Shaft for a 750 W servo motor, up to 6000 rpm. All positions are from the mounting face, plus toward the load.

Output: plain 16 h6, ending at +40; the coupling needs it clear from +4 outward.
Front bearing: 20 bore, -4 to -18, fixed endways both ways; a 1.2 mm circlip for a 20 shaft may sit ahead of it.
Rotor core with its end rings: 21 bore, -26.5 to -70.5, pressed on from the rear; it transmits 7.16 N m.
Rear bearing: 15 bore, -79.5 to -90.5, pushed forward by a 105 N spring.
Encoder hub: 1:10 taper, 8 across at its small end at -99.5, drawn on by an M3 screw.

The load is 392 N sideways at +35, and 147 N endways in either direction. Output end, bearings and taper must run true to each other. Yearly need: 30,000.

The diameters fall from one 25 mm collar toward both ends, so every part slides on from its own side. The collar stops the front bearing on one face and the core's end ring on the other.

C45 bar is turned in two set-ups, then ground between its own centres. That puts the output end, both journals and the taper on one axis. Both centres are 60° cones: in front 4.25 across with a 2 mm pilot hole, 5 deep from the end face, and behind 4.4 across. In 90° cones without a pilot, a grinder's 60° centre would touch only with its tip in front and on the thread's mouth behind.

The core's seat is smooth, 21.04 for the 21 bore. At 0.1 friction, 7.16 N m needs 2.6 MPa on the 40 mm of sheets, and 0.04 of press gives over thirty times that. Reliefs 1.5 wide and 0.25 deep let the wheel run out at both bearing shoulders.

The front bearing sits between collar and circlip, whose groove is 19 across. The rear one rests on a 19 mm shoulder, against the spring.

Bending is worst where the 16 mm end meets the 20 mm journal, at +3: 392 x 32 = 12.5 N m, or 31 MPa. A 0.8 fillet softens that step. The rear end has an M3 thread 8 deep, behind a centre that also serves the grinder.

CAD program (CadQuery, mm):

```python
"""Shaft."""

from math import radians, tan
import cadquery as cq

BREAK = 0.5
DRILL_POINT = tan(radians(20))
FRONT_BEARING, REAR_BEARING = (20, 47, 14, 28.6), (15, 35, 11, 21.4)
FRONT_SEAT = -4
REAR_SEAT = -79.5
JOURNAL_GRIP = 0.01
FRONT_BEARING_BACK, REAR_BEARING_BACK = FRONT_SEAT - FRONT_BEARING[2], REAR_SEAT - REAR_BEARING[2]
LAYERS = 80
SHEET = 0.5
STACK_FRONT = -28.5
STACK = LAYERS * SHEET
STACK_BACK = STACK_FRONT - STACK
CORE_BORE = 21
BALANCE_T = 2
CORE_GRIP = 0.04
SHAFT_D, SHAFT_TIP, COLLAR_FRONT, COLLAR_FILLET = 16, 40, 3, 0.8
COLLAR_GROOVE_AT, COLLAR_GROOVE_W = 1, 0.5
CENTRE_D, CENTRE_PILOT_D, CENTRE_DEPTH, STUB_CENTRE_D = 4.25, 2, 5, 4.4
CENTRE_ANGLE = 60  # both centres are 60 degree cones, to seat on the grinder's
SHOULDER_D, REAR_SHOULDER_D, STUB_D, STUB_END, STUB_TAPER, STUB_TAP_DEPTH = 25, 19, 8, -99.5, 1 / 10, 8
CLIP_GROOVE_D = 19
CLIP_GROOVE_W = 1.3
RELIEF_W = 1.5
RELIEF_DEPTH = 0.25


def ring(inner_d, outer_d, z0, z1):
    return cq.Workplane("XY", origin=(0, 0, z0)).circle(outer_d / 2).circle(inner_d / 2).extrude(z1 - z0)


def stub_radius(z):
    """Of the 1:10 taper that carries the encoder hub."""
    return (STUB_D + (z - STUB_END) * STUB_TAPER) / 2


def tap_drill_depth(pitch, depth):
    return depth + 1.5 * pitch + 0.1


def tap_drill(d, pitch, depth):
    """Up from z = 0, 1.5 pitches and the drill's point deeper than the thread."""
    r, end = (d - pitch) / 2, tap_drill_depth(pitch, depth)
    return (
        cq.Workplane("XZ")
        .polyline([(0, 0), (r, 0), (r, end), (0, end + r * DRILL_POINT)])
        .close()
        .revolve(360, (0, 0, 0), (0, 1, 0))
    )


def make_shaft():
    """Plain 16 h6 output end."""
    out_r, front_r, rear_r = SHAFT_D / 2, (FRONT_BEARING[0] + JOURNAL_GRIP) / 2, (REAR_BEARING[0] + JOURNAL_GRIP) / 2
    stub_r, core_r, shoulder_r = STUB_D / 2, (CORE_BORE + CORE_GRIP) / 2, REAR_SHOULDER_D / 2
    core_front, core_back = STACK_FRONT + BALANCE_T, STACK_BACK - BALANCE_T
    shaft = (
        cq.Workplane("XZ")
        .moveTo(0, SHAFT_TIP)
        .lineTo(out_r - BREAK, SHAFT_TIP)
        .lineTo(out_r, SHAFT_TIP - BREAK)
        .lineTo(out_r, COLLAR_FRONT + COLLAR_FILLET)
        .tangentArcPoint((out_r + COLLAR_FILLET, COLLAR_FRONT), relative=False)
        .lineTo(front_r - BREAK, COLLAR_FRONT)
        .lineTo(front_r, COLLAR_FRONT - BREAK)
        .lineTo(front_r, FRONT_BEARING_BACK)
        .lineTo(SHOULDER_D / 2, FRONT_BEARING_BACK)
        .lineTo(SHOULDER_D / 2, core_front)
        .lineTo(core_r, core_front)
        .lineTo(core_r, core_back)
        .lineTo(shoulder_r, core_back - 2)
        .lineTo(shoulder_r, REAR_SEAT)
        .lineTo(rear_r, REAR_SEAT)
        .lineTo(rear_r, REAR_BEARING_BACK + BREAK)
        .lineTo(rear_r - BREAK, REAR_BEARING_BACK)
        .lineTo(stub_radius(REAR_BEARING_BACK), REAR_BEARING_BACK)
        .lineTo(stub_radius(STUB_END + 0.3), STUB_END + 0.3)
        .lineTo(stub_r - 0.3, STUB_END)
        .lineTo(0, STUB_END)
        .close()
        .revolve(360, (0, 0, 0), (0, 1, 0))
    )
    shaft = (
        shaft
        .cut(ring(CLIP_GROOVE_D, SHOULDER_D, FRONT_SEAT, FRONT_SEAT + CLIP_GROOVE_W))
        .cut(ring(2 * (front_r - RELIEF_DEPTH), SHOULDER_D, COLLAR_GROOVE_AT, COLLAR_GROOVE_AT + COLLAR_GROOVE_W))
        # grinding reliefs at the bearing shoulders
        .cut(ring(2 * (front_r - RELIEF_DEPTH), SHOULDER_D, FRONT_BEARING_BACK, FRONT_BEARING_BACK + RELIEF_W))
        .cut(ring(2 * (rear_r - RELIEF_DEPTH), SHOULDER_D, REAR_SEAT, REAR_SEAT - RELIEF_W))
    )
    return (
        shaft
        .faces(">Z").workplane(origin=(0, 0, 0))
        .cskHole(CENTRE_PILOT_D, CENTRE_D, CENTRE_ANGLE, CENTRE_DEPTH)
        .faces("<Z").workplane(origin=(0, 0, 0))
        .cskHole(3, STUB_CENTRE_D, CENTRE_ANGLE, STUB_TAP_DEPTH)
        .cut(tap_drill(3, 0.5, STUB_TAP_DEPTH).translate((0, 0, STUB_END)))
    )


result = make_shaft()
```
